A robot's rail carriage is a raw steel plate, too long to mill. It stands upright and needs a flat seat on its outer face for the arm's base and a gearbox. Datum: the plate's centreline behind the shoulder axis; x down, y along the rail.

- Plate: x ±270, y −530 to 830 mm.
- The seat lies on 3 mm of moulded epoxy that may carry 20 MPa.
- Base feet, 42 mm across, M20 at 40 kN each: (±236, −303), (±236, 110), (±125, 250).
- Two 16 mm base pins: (236, −270), (236, 80).
- Gearbox at (−52, 555): flange 215 mm, pilot 130 mm, sliding 0.75 mm either way; four M12 on 185 mm.
- Sixteen guide screws, heads 21 mm, stay reachable: x ±132 and ±248; y −465.5, −370.5, 664.5, 759.5.
- Three cable saddles, two M5 each, 44 mm apart: (200, 280), (197, 460) turned 10°, (141, 598) turned 35°.
- 150 a year.

One flat frame can be ground in a single piece, where separate pads would each have to be levelled. It is laser-cut from 9.53 mm S355 and ground to 9.2 mm on a magnetic chuck.

The epoxy sets the thickness. A foot's 40 kN spreads at 45° from 42 to about 60 mm across, which is 16 MPa on the bed after the screw hole. A 5 mm plate would give 23 MPa, over the limit. Every foot therefore has at least that width of metal under it, apart from a pin hole beside two of them.

Ribs 30 mm wide tie the pads together, and a 70 mm bar under the middle feet joins the two sides. The cross ribs pass between the guide screws, so every head can be reached.

The gearbox pad is 220 mm across with a 136 mm hole, so the pilot can slide. The pin holes are reamed and the saddle holes tapped through. The screws of base and gearbox clamp the deck, so no weld pulls it out of flat.

The model, in build123d:

```python
"""Carriage deck. The carriage's ribs and pads. It is not welded: a ground master plate holds it flat while its epoxy bed sets, and the screws of base and gearbox clamp it"""

import math
from typing import NamedTuple
from build123d import *

DOWEL = 8
BREAK = 0.5
PITCH = {4: 0.7, 5: 0.8, 6: 1, 8: 1.25, 10: 1.5, 12: 1.75, 14: 2, 16: 2, 20: 2.5}
TAP_DRILL = {4: 3.3, 5: 4.2, 6: 5, 8: 6.8, 10: 8.5, 12: 10.2, 14: 12, 16: 14, 20: 17.5}
CLEARANCE = {4: 4.5, 5: 5.5, 6: 6.6, 8: 9, 10: 11, 12: 13.5, 14: 15.5, 16: 17.5, 20: 22}
COUNTERBORE = {6: 11, 8: 15, 10: 18, 14: 23, 16: 27, 20: 34}
POINT = 0.3  # a 118 degree drill's point, in diameters
ADD, CUT, KEEP = Mode.ADD, Mode.SUBTRACT, Mode.INTERSECT


def xyz(axis, along, spot=(0, 0)):
    """A point from its place along an axis and its two other coordinates, in the order x, y, z."""
    point = list(spot)
    point.insert("XYZ".index(axis), along)
    return Vector(point)


def across(axis, along):
    """The sketch plane across an axis."""
    return Plane(xyz(axis, along), x_dir=xyz(axis, 0, (1, 0)), z_dir=xyz(axis, -1 if axis == "Y" else 1))


def on(axis, along, spot=(0, 0), turn=0, way=1):
    """Places a round piece: its z along the axis (against it for way -1), turned about the axis."""
    return Plane(xyz(axis, along, spot), x_dir=xyz(axis, 0, polar(1, turn)), z_dir=xyz(axis, way)).location


def polar(radius, angle, centre=(0, 0)):
    return centre[0] + radius * math.cos(math.radians(angle)), centre[1] + radius * math.sin(math.radians(angle))


def circle_of(count, diameter, start=0, centre=(0, 0)):
    return [polar(diameter / 2, start + 360 * k / count, centre) for k in range(count)]


def grid(us, vs):
    return [(u, v) for u in us for v in vs]


def oblong(u0, u1, v0, v1):
    return [(u0, v0), (u1, v0), (u1, v1), (u0, v1)]


def outline(corners, radius=0, inset=0):
    """A polygon, moved in by inset, with rounded corners."""
    with BuildSketch(mode=Mode.PRIVATE) as sketch:
        area = sum(a[0] * b[1] - a[1] * b[0] for a, b in zip(corners, [*corners[1:], corners[0]]))
        Polygon(*(corners if area > 0 else corners[::-1]), align=None)
        if inset:
            offset(amount=-inset, kind=Kind.INTERSECTION)
        if radius:
            fillet(sketch.vertices(), radius)
    return sketch.sketch


def slab(axis, shape, start, end, mode=ADD, radius=0, inset=0, taper=0):
    """Extrudes a sketch, or a list of corners, along an axis."""
    sketch = outline(shape, radius, inset) if isinstance(shape, list) else shape
    extrude(across(axis, start) * sketch, abs(end - start), dir=xyz(axis, end - start).normalized(), taper=taper, mode=mode)


def spun(profile):
    """A solid of revolution about z from (diameter, z) corners."""
    with BuildPart(mode=Mode.PRIVATE) as body:
        revolve(Plane.XZ * outline([(d / 2, z) for d, z in profile]), Axis.Z)
    return body.part


def steps(start, *lengths):
    """One side of a stepped profile: from start, each diameter to its end."""
    corners = []
    for diameter, end in lengths:
        corners += [(diameter, start), (diameter, end)]
        start = end
    return corners


def break_edges(part, axis, *alongs):
    """Chamfers the outline and the windows of a plate on these faces, before it is drilled."""
    chamfer([edge for along in alongs for edge in part.edges().filter_by_position(getattr(Axis, axis), along - 0.01, along + 0.01)], BREAK)


class Holes(NamedTuple):
    """Drilled holes from a face; with thread, tapped that deep."""

    places: list  # z points out of the face
    diameter: float
    depth: float  # of the full diameter
    thread: float = 0
    thread_depth: float = 0
    pitch: float = 0

    def cut(self):
        sizes = [(self.thread, -self.thread_depth)] * bool(self.thread) + [(self.diameter, -self.depth)] * (self.thread_depth < self.depth)
        with Locations(*self.places):
            add(spun([(0, 0), *steps(0, *sizes), (0, -self.depth - POINT * self.diameter * (self.thread_depth < self.depth))]), mode=CUT)

    def threads(self):
        return [{"male": False, "d": self.thread, "pitch": self.pitch, "from": tuple(at.position), "to": tuple((at * Pos(0, 0, -self.thread_depth)).position)} for at in self.places]


def tapped(places, size, depth, through=False, pitch=0):
    pitch = pitch or PITCH[size]
    drill = TAP_DRILL[size] if pitch == PITCH.get(size) else size - pitch
    return Holes(places, drill, depth if through else depth + 2 * pitch, size, depth, pitch)


def spots_on(axis, along, spots, way=1):
    return [on(axis, along, spot, way=way) for spot in spots]


class Screws(NamedTuple):
    """A set of ISO 4762 cap screws; places lie on the tapped piece's face, z toward the heads."""

    places: list
    size: int
    length: int
    grip: float
    packing: float = 0  # a gasket or washer besides the grip
    thread: float = 0  # its depth, where a thin rim limits it

    def tapped(self, through=0):
        return tapped(self.places, self.size, through or self.thread or math.ceil(self.length - self.grip + 2 * PITCH[self.size]), bool(through))

    def clear(self):
        return Holes(self._replace(packing=0).heads(), CLEARANCE[self.size], self.grip)

    def heads(self):
        return [at * Pos(0, 0, self.grip + self.packing) for at in self.places]

    def moved(self, frame):
        return self._replace(places=[frame * at for at in self.places])

    def drill(self, counterbore=0):
        """The clearance holes, in the piece under the heads."""
        sizes = [(CLEARANCE[self.size], self.grip)] + ([(COUNTERBORE[self.size], self.grip + counterbore)] if counterbore else [])
        with Locations(*self.places):
            add(spun([(0, 0), *steps(0, *sizes), (0, self.grip + counterbore)]), mode=CUT)


class Pins(NamedTuple):
    """Dowels across a joint; places lie on the piece that they are pressed into, z pointing out of it."""

    places: list
    diameter: int = DOWEL
    length: int = 16
    sunk: int = 8
    diamond: bool = False

    def first(self):
        return self._replace(places=self.places[:1])

    def relieved(self, centre=(0, 0, 0)):
        """The last as a diamond pin, its x toward what places the piece: the first dowel, or a spigot about centre."""
        at = self.places[-1]
        way = Plane(at).to_local_coords(self.places[0].position if len(self.places) > 1 else Vector(centre))
        return self._replace(places=[at * Rot(0, 0, math.degrees(math.atan2(way.Y, way.X)))], diamond=True)

    def seats(self):
        return Holes(self.places, self.diameter, self.sunk + 1)

    def sockets(self, through=0):
        """The holes of the piece that is put on them."""
        return Holes([at * Rot(180, 0, 0) for at in self.places], self.diameter, through + 2 if through else self.length - self.sunk + 1)

    def moved(self, frame):
        return self._replace(places=[frame * at for at in self.places])


SADDLE_SCREWS = Screws(spots_on("Z", 0, [(-22, 0), (22, 0)]), 5, 12, 4)
CARRIAGE_FROM, CARRIAGE_TO, CARRIAGE_HALF = -530, 830, 270
RAIL_X = 190
BLOCK_YS = (-418, 712)
BLOCK_ALONG = 95
CARRIAGE_BED = 3
CARRIAGE_SHEET = 25.4
DECK_THICK = 9.2
DECK_RIB, RIB_START, DECK_BAR = 30, 124, 70  # the ribs' width; where the cross ribs begin; the bar under the base's middle feet
DECK_PADS, REDUCER_PAD, CLIP_PAD = ((-335, -250), (60, 145)), 220, oblong(-34, 44, -12, 12)  # under the corner feet, the gearbox and the saddles
J1_AXIS = (-52, 555)
J1_SLOT = (134, 132)  # the slot in the plate below, in which the gearbox's pilot slides before it is screwed tight; the deck's round hole is 2 wider than the slot is long
LEAD_CLIPS = [Pos(x, y) * Rot(0, 0, turn) for x, y, turn in ((200, 280, 0), (197, 460, 10), (141, 598, 35))]
DECK = DECK_THICK + CARRIAGE_BED
CARRIAGE_BACK = DECK + CARRIAGE_SHEET
J1_REDUCER_SCREWS = Screws(spots_on("Z", 0, circle_of(4, 185, 0, J1_AXIS)), 12, 45, 16)
FOOT_THICK, FOOT_WASHER = 38, (21, 37, 3)
FEET = [*grid((-236, 236), (-303, 110)), (-125, 250), (125, 250)]
FOOT_SCREWS = Screws(spots_on("Z", 0, FEET), 20, 80, FOOT_THICK + FOOT_WASHER[2])
BASE_PINS = Pins(spots_on("Z", 0, grid([FEET[2][0]], (-270, 80))), 16, 55, 30)


def together(screws, frames):
    return screws._replace(places=[frame * at for frame in frames for at in screws.places])


CARRIAGE_OUTLINE = oblong(-CARRIAGE_HALF, CARRIAGE_HALF, CARRIAGE_FROM, CARRIAGE_TO)
UNDER_DECK = Pos(0, 0, -DECK)
DECK_HOLES = [together(SADDLE_SCREWS, LEAD_CLIPS).tapped(DECK_THICK)]
DECK_REAMED = [BASE_PINS._replace(sunk=CARRIAGE_BACK).seats()]  # through both plates and the bed between them


def deck_flat():
    """A rib over each rail, three cross ribs over each block, and the pads."""
    half, feet_y = DECK_RIB / 2, FEET[-1][1]
    with BuildSketch(mode=Mode.PRIVATE) as flat:
        add(outline(oblong(RAIL_X - half, RAIL_X + half, CARRIAGE_FROM, CARRIAGE_TO)))
        for y, inward in zip(BLOCK_YS, (1, -1)):
            end = (CARRIAGE_FROM, CARRIAGE_TO)[inward < 0]
            add(outline(oblong(RIB_START, CARRIAGE_HALF, end, y - inward * (BLOCK_ALONG - half))))
            add(outline(oblong(RIB_START, CARRIAGE_HALF, y - half, y + half)))
            add(outline(oblong(RAIL_X, CARRIAGE_HALF, y + inward * BLOCK_ALONG - half, y + inward * BLOCK_ALONG + half)))
        for ys in DECK_PADS:
            add(outline(oblong(RAIL_X, CARRIAGE_HALF, *ys)))
        add(outline(oblong(0, RAIL_X, feet_y - DECK_BAR / 2, feet_y + DECK_BAR / 2)))
        mirror(about=Plane.YZ)
        with Locations(J1_AXIS):
            Circle(REDUCER_PAD / 2)
            Rectangle(RAIL_X + J1_AXIS[0], DECK_BAR, align=(Align.MAX, Align.CENTER))
            Circle(J1_SLOT[0] / 2 + 1, mode=CUT)
        with Locations(*LEAD_CLIPS):
            add(outline(CLIP_PAD))
        add(outline(CARRIAGE_OUTLINE, 8), mode=KEEP)
    return flat.sketch


start = -DECK_THICK
end = 0
holes = [*DECK_HOLES, *DECK_REAMED]
broken = True

with BuildPart() as layer:
    slab("Z", deck_flat(), start, end)
    if broken:
        break_edges(layer, "Z", end)
    for screws_ in (FOOT_SCREWS, J1_REDUCER_SCREWS):
        screws_.moved(UNDER_DECK)._replace(grip=DECK).drill()
    for group in holes:
        group.cut()

result = layer.part
```
